One side half of the cover over a robot's outer arm. Lengths run from the elbow axis toward the tool, heights from the arm's underside, in mm.

- Frame lip: straight flank between two round ends of radius 53.5, centres 350 apart. The cover stands on a ledge at 70. M4 at height 76: lengths 5, 115, 235, 345, and 9.5° from the centre line at both ends.
- End posts, same radius and angle: M4 at 164 and 248 (elbow end), 182, 289 and 398 (tool end).
- A lid follows the top edge: 260 high to length 131, 30° slope to 252, then upright to 409. Seven M4 screws, 46 from the centre line: lengths 12, 120, 265, 338; 19 and 122 up the slope; height 369 on the riser.
- The other half meets it on the centre line.
- No access inside once closed. 300 a year.

A deep-drawn shell would need tools that 300 a year can't carry. A half cover that is flat along its side and round at its ends can be rolled from one laser-cut blank, so I use 1.5 mm 5052 sheet.

It rests on the frame's ledge with its inside against the lip and posts, and ends 0.3 mm short of the centre line, so the halves don't fight each other. The 4.5 mm holes give the M4 screws some room.

The lid needs threads where no hand can hold a nut. Seven tabs, 14 mm wide and 17 long, are folded inward under the top edge, each with a 5.4 mm hole for a press-in nut. Slits 4 mm deep beside each tab keep its bend from tearing the skin. The sheet is too large to tumble, so its edges are brushed before painting.

CAD program (build123d, mm):

```python
"""Near cover."""

import math
from functools import cache
from build123d import *

def polar(radius, angle):
    return radius * math.cos(math.radians(angle)), radius * math.sin(math.radians(angle))


OUTER_LINK = 350
CLEAR = {3: 3.4, 4: 4.5, 5: 5.5, 6: 6.6, 8: 9, 10: 11}  # ISO 273 medium
EDGE_BREAK = 0.3  # of the cut edges that a hand meets, by brushing
SKIN = 1.5
CLINCH_HOLE = 5.4
ARM_HALF = 55
SEAM = 70
LOW_TOP, TALL_TOP, SLOPE_FROM, RISER_X, SLOPE = 260, 409, 131, 252, 30
STEP_TOP = LOW_TOP + (RISER_X - SLOPE_FROM) * math.tan(math.radians(SLOPE))
COVER_R, SEAM_GAP = ARM_HALF - SKIN, 0.6
SKIRT_SCREWS, SKIRT_LEVEL, SEAM_ANGLE = (5, 115, 235, 345), 76, 9.5
REAR_SEAM, FRONT_SEAM = (164, 248), (182, 289, 398)
TAB_WIDE, TAB_LONG, TAB_SCREW = 14, 17, 46  # folded in under the lid
RELIEF = 4  # slits beside each tab's bend
LOW_TABS, SLOPE_TABS, RISER_TAB, TALL_TABS = (12, 120), (19, 122), 369, (265, 338)
TABS = [*((x, LOW_TOP, 0) for x in LOW_TABS),
        *((SLOPE_FROM + polar(s, SLOPE)[0], LOW_TOP + polar(s, SLOPE)[1], SLOPE) for s in SLOPE_TABS),
        (RISER_X, RISER_TAB, 90),
        *((x, TALL_TOP, 0) for x in TALL_TABS)]  # x, z and the slant of the edge


def radial(radius, angle, z, x=0):
    """A place on an upright cylinder about (x, 0), with its z pointing outward."""
    return Pos(x, 0, z) * Rot(0, 0, angle) * Pos(radius, 0, 0) * Rot(0, 90, 0)


def beside(x, y, z):
    """A place on a side wall, with its z pointing outward."""
    return Pos(x, y, z) * Rot(-math.copysign(90, y), 0, 0)


def outline(corners, plane=Plane.XY):
    """A sketch through corners (u, v), or (u, v, radius) where they are round."""
    with BuildSketch(plane) as sketch:
        with BuildLine():
            Polyline([c[:2] for c in corners], close=True)
        make_face()
        for u, v, radius in (c for c in corners if len(c) > 2):
            fillet(sketch.vertices().sort_by_distance((u, v, 0))[0], radius)
    return sketch.sketch


def turned(corners, mode=Mode.ADD, arc=360):
    """Revolves the half section (r, z) about Z."""
    return revolve(outline(corners, Plane.XZ), Axis.Z, arc, mode=mode)


@cache
def cutter(*corners, arc=360):
    with BuildPart() as tool:
        turned(corners, arc=arc)
    return tool.part


def sink(places, *corners):
    with Locations(*places):
        add(cutter(*corners), mode=Mode.SUBTRACT)


def through(places, d, depth, above=0):
    sink(places, (0, above), (d / 2, above), (d / 2, -depth), (0, -depth))


def stadium(half, z):
    with BuildSketch(Plane.XY.offset(z)) as plan:
        with Locations((OUTER_LINK / 2, 0)):
            SlotCenterToCenter(OUTER_LINK, 2 * half)
    return plan.sketch


def skirt_screws(side, radius):
    """Where a cover half is screwed to the frame's lip."""
    return [*(beside(x, side * radius, SKIRT_LEVEL) for x in SKIRT_SCREWS),
            radial(radius, 180 - side * SEAM_ANGLE, SKIRT_LEVEL), radial(radius, side * SEAM_ANGLE, SKIRT_LEVEL, OUTER_LINK)]


def seam_screws(side, radius):
    """Where a cover half is screwed to the seam posts."""
    return [*(radial(radius, 180 - side * SEAM_ANGLE, z) for z in REAR_SEAM), *(radial(radius, side * SEAM_ANGLE, z, OUTER_LINK) for z in FRONT_SEAM)]


def rim_of(faces):
    """The edges that these faces don't share."""
    edges = [edge for face in faces for edge in face.edges()]
    return [edge for edge in edges if edges.count(edge) == 1]


def tab_at(x, z, slant):
    return Pos(x, 0, z) * Rot(0, -slant, 0)


def tab_screws(side, z):
    return [tab_at(*tab) * Pos(0, side * TAB_SCREW, z) for tab in TABS]


@cache
def make_near_cover():
    back, front = -ARM_HALF - 1, OUTER_LINK + ARM_HALF + 1
    with BuildPart() as tab:
        corners = [(-ARM_HALF, -RELIEF), (-COVER_R, -RELIEF), (-COVER_R, -SKIN, SKIN), (TAB_LONG - ARM_HALF, -SKIN), (TAB_LONG - ARM_HALF, 0), (-ARM_HALF, 0, 2 * SKIN)]
        extrude(outline(corners, Plane.YZ), amount=TAB_WIDE / 2, both=True)
    with BuildPart() as cover:
        with BuildSketch(Plane.XY.offset(SEAM)):
            add(stadium(ARM_HALF, 0))
            add(stadium(COVER_R, 0), mode=Mode.SUBTRACT)
            split(bisect_by=Plane.XZ.offset(SEAM_GAP / 2), keep=Keep.TOP)
        extrude(amount=TALL_TOP - SEAM)
        side = [(back, SEAM), (front, SEAM), (front, TALL_TOP), (RISER_X, TALL_TOP, 2), (RISER_X, STEP_TOP), (SLOPE_FROM, LOW_TOP), (back, LOW_TOP)]
        extrude(outline(side, Plane.XZ), amount=ARM_HALF + 1, both=True, mode=Mode.INTERSECT)
        with Locations(*(tab_at(*t) for t in TABS)):
            Box(TAB_WIDE + 2 * SKIN, 3 * ARM_HALF, 2 * RELIEF, mode=Mode.SUBTRACT)
            add(tab.part)
        for half in (ARM_HALF, COVER_R):  # the edges of both skins are broken, out along the tabs
            skin = [face for face in cover.faces() if math.isclose(face.radius or -face.center().Y, half)]
            chamfer([edge for edge in rim_of(skin) if not math.isclose(edge.length, TAB_WIDE)], EDGE_BREAK)
        through(tab_screws(-1, 0), CLINCH_HOLE, SKIN)
        through(skirt_screws(-1, COVER_R) + seam_screws(-1, COVER_R), CLEAR[4], 1, above=SKIN + 1)
    return cover.part


result = make_near_cover()
```
